This is the upper deck of a small school robot; the control unit stands on it and pupils rivet their own parts to it. Take x to the left and y to the rear from midway between the wheels, in mm.

The surrounding sleeve has inside faces at x ±64.5, y −66.5 and y 54.95, with R23.5 corners. Threaded M3 posts stand below at (±10, −50) and (±21, 3); plain supports touch at (±48.5, −31.2) and (±50, 40). The control unit covers x ±37, y −65 to 11.5, and takes M3 screws from below at (±14, −21). Its floor has 6.4 mm holes over the four threaded posts, which clear the heads of their screws. Five leads come down behind it between x −25 and 25, with plugs up to 14 × 6.1 × 6.8.

Rivets are 4 mm: seven a side at x ±55, pitch 14, centred on y −7, and seven along y 46, pitch 15. Expect 150 g of bricks and a 10 N finger push on the control unit. We need 3,000 a year.

Laser-cut acrylic, 3 mm thick, suits a plate that is mostly a pattern of holes, and it needs no mould.

Bricks and finger together press with 11.5 N. Between the posts, 53 mm apart, that gives 11.5 × 53 / 4 = 152 N·mm. A strip 60 mm wide, less the two screw holes, has a section modulus of 80 mm³, so the stress is 1.9 MPa.

The rivet holes are 4 mm, in the rows asked for. Screws get 3.4 mm holes. The plain supports need none, as the four screwed posts hold the plate down.

Behind the control unit a 54 × 8 mm window lets every plug through end first, so leads can be fitted with plugs beforehand. Its corners are rounded to 1.5 mm against cracks. The edge stays 0.2 mm inside the sleeve. Four more 4 mm holes lie inside the side rows, the front two partly over plain supports.

CAD program (CadQuery, mm):

```python
"""Top plate."""

import cadquery as cq

SIDES = (-1, 1)  # right, left
M3_CLEAR = 3.4


def both(*points):
    """Each point on the right side and on the left."""
    return [(side * x, y) for x, y in points for side in SIDES]


BODY_W, BODY_FRONT, BODY_REAR, BODY_R = 130, -67, 56, 24
FILM = 0.5
LAP_GAP = 0.05
PLATE, PLATE_GAP = 3, 0.2
FRONT_POSTS = both((10, -50))
MID_POSTS = both((21, 3))
GRID_D = 4
SIDE_ROW_X, SIDE_ROW_Y, SIDE_ROW_PITCH, SIDE_ROW_N = 55, -7, 14, 7
REAR_ROW_Y, REAR_ROW_PITCH, REAR_ROW_N = 46, 15, 7
INNER_HOLES = both((48.5, 13), (48.5, -28.5))
PLUG_WINDOW = (54, 8)
PLUG_WINDOW_Y = 21
MOUNTS = both((14, -21))


def deck(thickness):
    inset, rear = FILM + PLATE_GAP, BODY_REAR - FILM - LAP_GAP
    return (
        cq.Workplane("XY", origin=(0, (BODY_FRONT + rear) / 2, 0))
        .rect(BODY_W - 2 * inset, rear - BODY_FRONT - 2 * inset)
        .extrude(thickness)
        .edges("|Z")
        .fillet(BODY_R - inset)
    )


plug_window = (
    cq.Workplane("XY", origin=(0, PLUG_WINDOW_Y, 0))
    .rect(*PLUG_WINDOW)
    .extrude(PLATE)
    .edges("|Z")
    .fillet(PLATE / 2)
)

plate = (
    deck(PLATE)
    .faces(">Z")
    .workplane(origin=(0, SIDE_ROW_Y, 0))
    .rarray(2 * SIDE_ROW_X, SIDE_ROW_PITCH, 2, SIDE_ROW_N)
    .hole(GRID_D)
    .faces(">Z")
    .workplane(origin=(0, REAR_ROW_Y, 0))
    .rarray(REAR_ROW_PITCH, 1, REAR_ROW_N, 1)
    .hole(GRID_D)
    .faces(">Z")
    .workplane(origin=(0, 0, 0))
    .pushPoints(INNER_HOLES)
    .hole(GRID_D)
    .faces(">Z")
    .workplane(origin=(0, 0, 0))
    .pushPoints(FRONT_POSTS + MID_POSTS + MOUNTS)
    .hole(M3_CLEAR)
    .cut(plug_window)
)

result = plate
```
